Pressing this part into a tap holder's housing releases the tap; a spring returns it. Datum: the housing's nose face, depths inward, part at rest.

- Housing: bore 20.8 H7, with lands at 0.5–12.7 and 21.8–29 mm and a ball cone between. It narrows behind 31.4. Nose face: 29 across.
- Travel: 5 mm inward, ending on the nose face.
- Tap shank, 12.5 h9, passes through.
- Carry six 4.5 mm balls, equally spaced, at depth 13.5. They move outward freely, reach at most 0.5 mm inside the shank's surface, and pass the bore at assembly.
- Stop pin: Ø4 at depth 8.5, tip at radius 8.2, midway between two balls. It sets the rest position, prevents turning, and is driven inward for service.
- Spring: Ø16.5, seated at depth 18, 22 N when pressed.
- Thumb force 45 N off-centre; a careless hand, 200 N.
- In front of the nose: 19 mm long, 36 across.
- Oil and chips. Yearly need: 3,000.

An off-centre thumb tilts the part, so I make the tube long enough to reach both lands: 35 mm overall and 20.76 mm across, 0.04 under the bore. The 31 mm flange is 4 mm thick and stands 5 mm off the nose at rest.

Each ball sits in a 4.6 mm radial hole that ends in a 4 mm lip. On the lip the ball reaches 0.47 mm inside the shank's surface, and its outer side lies 0.1 mm below the tube, so it passes the housing's bore.

The pin's slot is 4.2 mm wide and allows 5.3 mm of travel, so the flange meets the nose before the pin meets the slot's end. It goes right through the wall, to let the pin drop into the empty 12.53 mm bore. A 17.2 mm counterbore, 8 mm deep, centres the spring and leaves a 1.8 mm wall.

Everything but slot and seats is round, so it is turned from 42CrMo4 bar, hardened to 48 HRC against wear, and ground.

The part in FreeCAD (millimetres):

```python
"""Sleeve. Heights count from the flange's outer face and run inward; the housing's nose lies at NOSE_Z, and BALL_Z and PIN_Z count from there."""

import FreeCAD as App
import Part
from FreeCAD import Vector
import math

CHAMFER, DRILL_POINT = 0.5, 118
TAP_D = 12.5
BORE_D = 20.8  # the balls pass it when they lie on their lips
POCKET_D = 17.2
FLOOR_R = 0.5
FLANGE_D, FLANGE_T, FLANGE_CHAMFER, ROOT_R = 31, 4, 0.3, 0.4
STROKE = 5
NOSE_Z = FLANGE_T + STROKE
TUBE_D = BORE_D - 0.04  # runs greased
SLEEVE_L, SLEEVE_BORE = 35, TAP_D + 0.03  # slip fit on the tap's h9 shank
SPRING_Z = 27  # floor of the counterbore that holds the spring
BALLS = 6
BALL_Z = 13.5
SEAT_D, LIP_D, LIP_R = 4.6, 4, 7  # the lip keeps a ball from falling in
PIN_D = 4
PIN_Z = 8.5
SLOT_W, SLOT_TRAVEL = 4.2, STROKE + 0.1  # the front land covers the slot in the empty chuck
SLOT_Z1 = NOSE_Z + PIN_Z + (PIN_D - SLOT_W) / 2
SLOT_Z0 = SLOT_Z1 - SLOT_TRAVEL
BALL_ANGLES = [360 * (k + 0.5) / BALLS for k in range(BALLS)]  # from the slot


def point_l(d, angle=DRILL_POINT):
    """Length of a drill's point."""
    return d / 2 / math.tan(math.radians(angle / 2))


# Flange and tube
bore_r, flange_r, tube_r, pocket_r = SLEEVE_BORE / 2, FLANGE_D / 2, TUBE_D / 2, POCKET_D / 2
flange = Part.makePolygon([
    Vector(pocket_r - FLOOR_R, 0, SPRING_Z),
    Vector(bore_r, 0, SPRING_Z),
    Vector(bore_r, 0, CHAMFER),
    Vector(bore_r + CHAMFER, 0, 0),
    Vector(flange_r - FLANGE_CHAMFER, 0, 0),
    Vector(flange_r, 0, FLANGE_CHAMFER),
    Vector(flange_r, 0, FLANGE_T - FLANGE_CHAMFER),
    Vector(flange_r - FLANGE_CHAMFER, 0, FLANGE_T),
    Vector(tube_r + ROOT_R, 0, FLANGE_T),
])
tube = Part.makePolygon([
    Vector(tube_r, 0, FLANGE_T + ROOT_R),
    Vector(tube_r, 0, SLEEVE_L - CHAMFER),
    Vector(tube_r - CHAMFER, 0, SLEEVE_L),
    Vector(pocket_r + CHAMFER, 0, SLEEVE_L),
    Vector(pocket_r, 0, SLEEVE_L - CHAMFER),
    Vector(pocket_r, 0, SPRING_Z + FLOOR_R),
])
bulge = 1 - math.sqrt(0.5)  # from a fillet's corner to its middle, per radius
root = Part.Arc(
    Vector(tube_r + ROOT_R, 0, FLANGE_T),
    Vector(tube_r + ROOT_R * bulge, 0, FLANGE_T + ROOT_R * bulge),
    Vector(tube_r, 0, FLANGE_T + ROOT_R),
).toShape()
floor = Part.Arc(
    Vector(pocket_r, 0, SPRING_Z + FLOOR_R),
    Vector(pocket_r - FLOOR_R * bulge, 0, SPRING_Z + FLOOR_R * bulge),
    Vector(pocket_r - FLOOR_R, 0, SPRING_Z),
).toShape()
outline = Part.Wire(flange.Edges + [root] + tube.Edges + [floor])
sleeve = Part.Face(outline).revolve(Vector(0, 0, 0), Vector(0, 0, 1), 360)

# Ball seats
ball_z = NOSE_Z + BALL_Z
seat_r = LIP_R + point_l(SEAT_D - LIP_D)
seat = Part.Face(Part.makePolygon([
    Vector(0, 0, ball_z),
    Vector(0, 0, ball_z + LIP_D / 2),
    Vector(LIP_R, 0, ball_z + LIP_D / 2),
    Vector(seat_r, 0, ball_z + SEAT_D / 2),
    Vector(TUBE_D, 0, ball_z + SEAT_D / 2),
    Vector(TUBE_D, 0, ball_z),
    Vector(0, 0, ball_z),
])).revolve(Vector(0, 0, ball_z), Vector(1, 0, 0), 360)
for angle in BALL_ANGLES:
    sleeve = sleeve.cut(seat.rotated(Vector(0, 0, 0), Vector(0, 0, 1), angle))

# Slot for the stop pin
w = SLOT_W / 2
slot = Part.Wire([
    Part.LineSegment(Vector(0, -w, SLOT_Z0), Vector(0, -w, SLOT_Z1)).toShape(),
    Part.Arc(Vector(0, -w, SLOT_Z1), Vector(0, 0, SLOT_Z1 + w), Vector(0, w, SLOT_Z1)).toShape(),
    Part.LineSegment(Vector(0, w, SLOT_Z1), Vector(0, w, SLOT_Z0)).toShape(),
    Part.Arc(Vector(0, w, SLOT_Z0), Vector(0, 0, SLOT_Z0 - w), Vector(0, -w, SLOT_Z0)).toShape(),
])
sleeve = sleeve.cut(Part.Face(slot).extrude(Vector(TUBE_D, 0, 0)))

result = sleeve
Part.show(result)
```
